A child bends this toy robot's arm and gives it a weapon to hold. The part runs from elbow to hand. Datum: elbow axis along x, with the arm hanging; x outward, y rearward, z up; mm.

- It turns 120° on a fixed 4 mm spigot. Between the flange of the retaining screw at x 4.9 and a shoulder at x 9.1, there must be room for the part and an O-ring of 1.5 cord squeezed to 1.2.
- The weapon has a 5 mm peg, 11 long, at right angles to the arm and to the elbow axis. The peg's centre is at x 5.5, z −47. It should push in endways or clip in from the side, and stay in when the arm is swung.
- Weapon mass 5 g.
- The upper arm leaves room from x −1 to 12.5, and to y 5.4 behind the axis. When the toy is folded into a car, the hanging forearm passes behind a flange of the leg and bolts the door; the flange's inner edge is at x 11.2. The front is in full view, and free below z −9.8, where the upper arm comes to y −6 at full bend; the back is hidden.
- Drops from 850.
- Make 100,000 a year.

The back is hidden, so the arm is hollow from behind and the core leaves that way. It is ABS, injection moulded, with walls of about 1.5 mm. Four pads, 1.8 mm across at the rim, give the ejectors something to push on.

The space at the elbow is 4.2 mm and the squeezed ring takes 1.2, so the eye is 3 mm thick. Its bore is 4.25 mm, to run free on the spigot; the ring gives the friction.

The hand is an open C with a 4.8 mm bore, which grips the 5 mm peg by 0.2 mm. Its mouth is 4.6 mm wide below, so a peg can clip in from the side and is then held behind the narrower opening. A slit 1.8 mm wide runs 8.2 mm up from the bore's centre and lets both fingers bend from the wrist. The slit ends in a full round, which starts no crack.

Flutes, two dials and a framed panel dress the front.

The part in FreeCAD (millimetres):

```python
"""Left forearm."""

import math

import FreeCAD as App
import Part
from FreeCAD import Vector

WALL = 1.5
DRAFT = 1
PEG_D = 5
EYE_X = (4.9, 7.9)
EYE_D = 8
EYE_HOLE_D = 4.25
FOREARM_Y, HAND_Y = 5.3, -4.3           # half depth; the face that a weapon seats on
FOREARM_FLUTES_Z = (-11.8, -16.3, -20.8)
FOREARM = [(2, -7), (10.3, -7), *[(10.3 - depth, z + way) for z in FOREARM_FLUTES_Z for depth, way in ((0, 0.9), (0.4, 0), (0, -0.9))], (10.3, -23.5), (11, -25), (11, -39), (10.2, -41),
           (1.2, -41), (-0.2, -38.5), (-0.2, -25.5), (1.2, -23.5), *[(1.2 + depth, z - way) for z in FOREARM_FLUTES_Z[::-1] for depth, way in ((0, 0.9), (0.4, 0), (0, -0.9))], (1.2, -8.5)]
FOREARM_PADS = [(2.7, -24), (8.9, -24), (1.5, -38), (9.3, -38)]      # the ejectors' pads on its rim
FOREARM_ROOM = [(3, -8.6), (8.5, -8.6), (8.5, -24.5), (9.4, -26), (9.4, -38.3), (1.4, -38.3), (1.4, -26), (3, -24.5)]
FOREARM_RIM = [(0, 20), (0, -3.5), (3.5, -6.9), (FOREARM_Y, -7.6), (FOREARM_Y, -38.5), (3.5, -41.5), (3.2, -46), (0.5, -47.5), (0.3, -49.5), (-1.6, -50.5), (-1.6, -70)]      # y, z
HAND = [(1.3, -40), (10.1, -40), (10.6, -49, 2), (9.3, -53, 1.2), (1.9, -51.6, 1), (0.4, -48, 2)]
GRIP, GRIP_D = (5.5, -47), 4.8          # x, z
GRIP_OPENING, GRIP_SLIT_W, GRIP_SLIT_L = 4.6, 1.8, 8.2      # a peg also clips in from the side; the slit ends in a full round, so that it starts no crack
FOREARM_DIALS = [(5.8, -12.6), (5.8, -20)]
FOREARM_PANEL = [(6.6, -25.5), (9.4, -27.5), (9.4, -37.5), (7.6, -38.8), (4.8, -35), (4.8, -28)]


def spot(axis, u, v, h):
    """The point at height h along an axis; u and v are the other two coordinates, in the order x, y, z."""
    return Vector(*{"x": (h, u, v), "y": (u, h, v), "z": (u, v, h)}[axis])


def slope(degrees):
    return math.tan(math.radians(degrees))


def rect(u0, u1, v0, v1, r=0):
    return [(u0, v0, r), (u1, v0, r), (u1, v1, r), (u0, v1, r)]


def polygon(points):
    return Part.Face(Part.makePolygon(points + points[:1]))


def corners(outline, inset):
    """Each corner (u, v, radius) of an outline drawn in by inset: start, middle and end of its round, its centre and its turn."""
    points = [complex(*p[:2]) for p in outline]
    hand = math.copysign(1, sum((a.conjugate() * b).imag for a, b in zip(points, points[1:] + points[:1])))
    found = []
    for k, p in enumerate(points):
        come, go = p - points[k - 1], points[(k + 1) % len(points)] - p
        come, go = come / abs(come), go / abs(go)
        turn = math.atan2((go / come).imag, (go / come).real)
        side = math.copysign(1, turn)
        p += 1j * hand * inset * (come + go) / (1 + math.cos(turn))
        r = outline[k][2] if len(outline[k]) > 2 else 0
        r = max(r - inset * hand * side, 0) if r else 0
        start = p - come * r * math.tan(abs(turn) / 2)
        centre = start + 1j * side * come * r
        found.append((start, centre + (start - centre) * complex(math.cos(turn / 2), math.sin(turn / 2)), p + go * r * math.tan(abs(turn) / 2), centre, turn))
    return found


def tiers(axis, outline, *levels):
    """A solid through copies of an outline, each level a (height, inset): flat flanks and conical corners."""
    deepest = [corners(outline, inset) for _, inset in levels]
    outline = [p if all(abs(ring[k][0] - ring[k][3]) > 0.05 for ring in deepest) else p[:2] for k, p in enumerate(outline)]
    rings = [[(*(spot(axis, p.real, p.imag, h) for p in c[:4]), c[4]) for c in corners(outline, inset)] for h, inset in levels]
    about, faces = spot(axis, 1, 0, 0).cross(spot(axis, 0, 1, 0)), []
    for low, high in zip(rings, rings[1:]):
        for k, (a, b) in enumerate(zip(low, high)):
            faces.append(polygon([low[k - 1][2], a[0], b[0], high[k - 1][2]]))
            if a[0] != a[2]:
                faces.append(Part.makeLine(a[0], b[0]).revolve(a[3], about * math.copysign(1, a[4]), abs(math.degrees(a[4]))))
    for ring in (rings[0], rings[-1]):
        edges = []
        for k, c in enumerate(ring):
            edges.append(Part.makeLine(ring[k - 1][2], c[0]))
            if c[0] != c[2]:
                edges.append(Part.Arc(*c[:3]).toShape())
        faces.append(Part.Face(Part.Wire(edges)))
    shell = Part.Compound(faces)
    shell.sewShape()
    return Part.makeSolid(shell)


def prism(axis, outline, root, tip, draft=DRAFT, inset=0, true_at=None):
    """An outline extruded from root to tip, narrowing by the draft; it has its drawn size at the root or at true_at."""
    way, true_at = math.copysign(slope(draft), tip - root), root if true_at is None else true_at
    return tiers(axis, outline, *[(h, inset + (h - true_at) * way) for h in (root, tip)])


def turned(axis, centre, profile):
    """A (radius, height) profile revolved about a line along the axis."""
    section = polygon([spot(axis, centre[0] + r, centre[1], h) for r, h in profile])
    return section.revolve(spot(axis, *centre, 0), spot(axis, 0, 0, 1), 360)


def post(axis, centre, d, root, tip, draft=0.5):
    """A round boss or core pin of diameter d at its root."""
    r = d / 2 - abs(tip - root) * slope(draft)
    return turned(axis, centre, [(0, root), (d / 2, root), (r, tip), (0, tip)])


def forearm_bounds():
    return prism("x", FOREARM_RIM + [(-30, -70), (-30, 20)], -20, 30, 0)


def forearm_room():
    wrist = prism("y", rect(3, 8.5, GRIP[1] + PEG_D / 2 + WALL, -38), FOREARM_Y + 2, HAND_Y + WALL, 0.6, 0, FOREARM_Y)
    return prism("y", FOREARM_ROOM, FOREARM_Y + 2, WALL - FOREARM_Y, 0.6, 0, FOREARM_Y).fuse(wrist).removeSplitter()


def grip_room():
    (x, z), half = GRIP, GRIP_OPENING / 2
    mouth = [(x - half, z), (x + half, z), (x + half, z - 4), (x + half + 0.6, z - 7), (x - half - 0.6, z - 7), (x - half, z - 4)]
    slit = prism("y", rect(x - GRIP_SLIT_W / 2, x + GRIP_SLIT_W / 2, z, z + GRIP_SLIT_L, GRIP_SLIT_W / 2 - 0.1), 5, -FOREARM_Y, 0.6, 0, -2)       # it lets the fingers spring from the wrist
    return prism("y", mouth, 5, HAND_Y, 0.6, 0, 0).fuse(post("y", GRIP, GRIP_D, 5, HAND_Y, 0)).fuse(slit).removeSplitter()


def make_left_forearm():
    """Origin on the elbow's axis; it hangs down, hollow side to the back."""
    top = -FOREARM_Y
    forearm = tiers("y", FOREARM, (FOREARM_Y + 1, 0), (0.2, 0.1), (0, 0.3), (top + 0.5, 0.4), (top, 0.75))
    forearm = forearm.fuse(prism("y", HAND, 4, HAND_Y, 1.5))
    forearm = forearm.fuse([turned("y", at, [(0, top + 0.2), (3.3, top + 0.2), (3.1, top - 0.7), (2.3, top - 0.7), (2.1, top - 0.2), (1.1, top - 0.2), (0.9, top - 0.8), (0, top - 0.8)]) for at in FOREARM_DIALS])
    forearm = forearm.fuse(prism("y", FOREARM_PANEL, top + 0.2, top - 0.7, 20)).removeSplitter()
    forearm = forearm.cut(prism("y", FOREARM_PANEL, top - 0.8, top - 0.1, 20, 0.9))
    forearm = forearm.common(forearm_bounds())
    r = EYE_D / 2
    eye = prism("x", [(-r, -7.5), (r, -7.5), (r - 0.2, r, r - 0.25), (0.2 - r, r, r - 0.25)], 0, 12, 0)
    eye = eye.common(tiers("y", rect(*EYE_X, -9, 6), (-5, 0.05), (0, 0), (5, 0.05)))
    eye = eye.common(prism("x", [(-6, -8), (r - 0.4, -8), (r - 0.1, 6), (-6, 6)], -1, 13, 0))
    forearm = forearm.fuse(eye).removeSplitter()
    pads = [post("y", at, 2, top, FOREARM_Y + 3) for at in FOREARM_PADS]
    forearm = forearm.cut(post("x", (0, 0), EYE_HOLE_D, 0, 12, 0))
    forearm = forearm.cut(forearm_room().cut(pads))
    return forearm.cut(grip_room()).removeSplitter()


result = make_left_forearm()
Part.show(result)
```
